A kiosk's 3 mm stainless fascia has a lit triangular window, covered from behind by a pierced mask. This part goes on the fascia's back round the window. It locates the mask and carries the studs that clamp the light.

Origin at the window's square corner, x along the base, z up.

- Window: 265 along the base, 371 up the upright edge.
- Mask: 1.5 thick. It laps base and diagonal by 9.7 and the upright by 4. It has a half-round notch of radius 4.3 at (132.5, -10). It must lie flush and can't be allowed to shift, or its pattern shows crooked.
- Eight M4 weld studs with 5.5 mm flanges, in lines 21 outside the base and the diagonal.
- A steel rail stands 6 outside the upright edge.
- Painted with the fascia; 150 a year.

Since the mask must lie flush, the frame is cut from sheet of the mask's own thickness, 1.5 mm. It is 304, like the fascia, so the two can be stitched together by TIG and painted as one.

The inner edge runs 10 mm outside the window, which gives the mask 0.3 mm of play. A half-round key of radius 4 at the middle of the base enters the mask's notch and fixes the pattern sideways.

Base and diagonal strips are 22 mm wide, from 10 to 32 outside the window. The studs stand in the middle, with 8 mm of sheet on each side of their flanges. With a rail only 6 mm beyond the upright, there is no room for a third strip, so the frame stays open there and ends 4 mm past the window. The pointed top is cut off at 403. One laser cut makes it all; there are no holes or folds.

CAD program (CadQuery, mm):

```python
"""Top left light frame."""

import math
import cadquery as cq

SLOPE = 1.4  # rise over run of all four diagonals
FIELD_WIDTH = 265
HEX_BORDER = 4
MASK_T = 1.5
MASK_LAP = 10
MASK_KEY = 8
LIGHT_LAP = 32


def triangle(width, side=0, base=0, diagonal=0):
    """A honeycomb field about its square corner, with each edge moved out by the amount given."""
    reach = width + diagonal * math.hypot(1, SLOPE) / SLOPE
    return [(-side, -base), (reach + base / SLOPE, -base), (-side, SLOPE * (reach + side))]


def light_outline(width, side):
    """A field with a lap along its base and its diagonal, and its tip cut off."""
    corner, point, apex = triangle(width, side, LIGHT_LAP, LIGHT_LAP)
    top = SLOPE * width + LIGHT_LAP
    return [corner, point, ((apex[1] - top) / SLOPE - side, top), (-side, top)]


plate = (
    cq.Workplane("XZ")
    .polyline(light_outline(FIELD_WIDTH, HEX_BORDER)).close()
    .extrude(-MASK_T)
    .edges("|Y").fillet(4)
)

key = (
    cq.Workplane("XZ")
    .center(FIELD_WIDTH / 2, -MASK_LAP)
    .circle(MASK_KEY / 2)
    .extrude(-MASK_T)
)
mask = (
    cq.Workplane("XZ")
    .polyline(triangle(FIELD_WIDTH, MASK_LAP, MASK_LAP, MASK_LAP)).close()
    .extrude(-MASK_T)
    .edges("|Y").fillet(2)
    .cut(key)
)

result = plate.cut(mask)
```
